This is the cover of a robot vacuum's dust bin, and also its handle: the owner lifts the full bin, about 3 N, straight up by it, then takes it off to clean the filter.

Datum: the top of the bin's rim. The rim is a trapezoid, 125 mm wide in front and 90 behind, 56 mm deep, with 7.8 mm corners and a 1.6 mm wall. A sponge strip, 1.5 mm high, seals on it. In the middle of the front and rear walls a barb 7.4 mm wide stands out 0.75 mm, its flat underside 5.9 mm below the rim. In the robot only 1.7 mm is free outside those walls, and a lid closes 3 mm above the rim. The filter, 62 mm wide and 8 mm thick, stands inside against the rear wall, ends 2.9 mm below the rim and must not rise. The owner should see the dirt. 300,000 a year.

The cover must open in the hand and yet carry the bin. Two loops, front and rear, hook under the barbs' flat sides. They open by springing out 0.65 mm; in the robot only 0.6 mm is free, a thin margin. Each is 14 mm wide and 1 mm thick; bent over 7 mm, it strains by about 2 per cent, which polycarbonate stands. Clear PC also shows the dirt.

The plate is 1.6 mm thick and lies 1 mm above the rim. When the loops take up their 0.2 mm of play the sponge is still squeezed from 1.5 to 1.2 mm. Even then the top stays 0.2 mm under the robot's lid.

With no height for a handle, two finger pockets go down instead, 14 × 26 mm and 8 mm deep, with a 14 mm bridge between them to pinch.

A spigot centres the cover and, at most 0.4 mm above the filter, keeps it down.

CAD program (CadQuery, mm):

```python
"""Bin cover. y points to the rear. The datum, the top of the bin's rim, lies at z = 72.5; the variable rim is the underside of the cover's plate, 1 mm above it.
The well is the recess in the robot in which the bin stands."""

import cadquery as cq

THIN = 1.6
DRAFT = 1
FINE_DRAFT = 0.6
CORNER, RIB_ROOT = 0.8, 0.5  # radii inside a corner between two walls, and at the root of a rib
ROUND = CORNER + THIN  # outside such a corner
WELL_Y = (31, 94)
WELL_HALF = (66, 46)
WELL_WALL = 1.8
SEAL_GAP = 1.7
BIN_COVER_Z = 73.5
LATCH_W = (14, 8)
LATCH_Z = (64.6, 66.4, 71.5)
LATCH_T = 1


def well_outline(by=0.0, ends=None):
    """The bin well's rim, or an outline so far inside it: by at the sides, ends at the front and the rear."""
    ends = by if ends is None else ends
    (front, rear), (wide, narrow) = WELL_Y, WELL_HALF
    half = lambda y: wide + (narrow - wide) * (y - front) / (rear - front) - by * 1.04
    corners = [(side * half(y), y) for side, y in ((1, front + ends), (1, rear - ends), (-1, rear - ends), (-1, front + ends))]
    return cq.Sketch().polygon(corners + corners[:1]).vertices().fillet(10 - by)


BIN_SIDE, BIN_END = WELL_WALL + 0.4, WELL_WALL + SEAL_GAP


def latch_y(end, out):
    """So far outside the bin's rim, at its front (0) or rear (1)."""
    return WELL_Y[end] + (1 - 2 * end) * (BIN_END - out)


rim, middle = BIN_COVER_Z, sum(WELL_Y) / 2 - 6

cover = cq.Workplane("XY", origin=(0, 0, rim)).placeSketch(well_outline(BIN_SIDE, BIN_END)).extrude(THIN)

# its spigot also keeps the filter down
spigot = (
    cq.Workplane("XY", origin=(0, 0, rim))
    .placeSketch(well_outline(BIN_SIDE + THIN + 0.15, BIN_END + THIN + 0.15))
    .extrude(-3.7, taper=DRAFT)
)
cover = cover.union(spigot)
underside = cover.faces("|Z").faces("<Z[1]").val()
cover = cover.newObject(underside.innerWires()[0].Edges()).fillet(RIB_ROOT)

hollow = (
    cq.Workplane("XY", origin=(0, 0, rim - 3.7))
    .placeSketch(well_outline(BIN_SIDE + THIN + 1.5, BIN_END + THIN + 1.5))
    .extrude(3.7, taper=DRAFT)
    .faces(">Z")
    .edges()
    .fillet(CORNER)
)
cover = cover.cut(hollow)

for end in (0, 1):  # in the well the loops have no room to open, so the bin is lifted by its cover
    tab = (
        cq.Workplane("XY", origin=(0, latch_y(end, (0.1 + LATCH_T - 1) / 2), rim))
        .rect(LATCH_W[0], 1.1 + LATCH_T)
        .extrude(THIN)
    )
    loop = (
        cq.Workplane("XY", origin=(0, latch_y(end, 0.1 + LATCH_T / 2), rim))
        .rect(LATCH_W[0], LATCH_T)
        .extrude(LATCH_Z[0] - rim, taper=FINE_DRAFT)
    )
    window = cq.Workplane("XY", origin=(0, latch_y(end, 1.5), (LATCH_Z[1] + LATCH_Z[2]) / 2)).box(
        LATCH_W[1], 3, LATCH_Z[2] - LATCH_Z[1]
    )
    cover = cover.union(tab).union(loop).cut(window)

grips = [(x, middle) for x in (-14, 14)]
cups = (
    cq.Workplane("XY", origin=(0, 0, rim))
    .pushPoints(grips)
    .slot2D(12 + 14 + 2 * THIN, 14 + 2 * THIN, 90)
    .extrude(-8, taper=5)
    .faces("<Z")
    .edges()
    .fillet(ROUND)
)
cover = cover.union(cups)
cover = cover.edges(
    cq.selectors.BoxSelector((-25, middle - 16, rim - 0.1), (25, middle + 16, rim + 0.1), boundingbox=True)
).fillet(CORNER)

recesses = (
    cq.Workplane("XY", origin=(0, 0, rim + THIN))
    .pushPoints(grips)
    .slot2D(12 + 14, 14, 90)
    .extrude(-8, taper=5)
    .faces("<Z")
    .edges()
    .fillet(CORNER)
)
cover = cover.cut(recesses)
cover = cover.edges(
    cq.selectors.BoxSelector(
        (-25, middle - 16, rim + THIN - 0.1), (25, middle + 16, rim + THIN + 0.1), boundingbox=True
    )
).fillet(ROUND)

result = cover
```
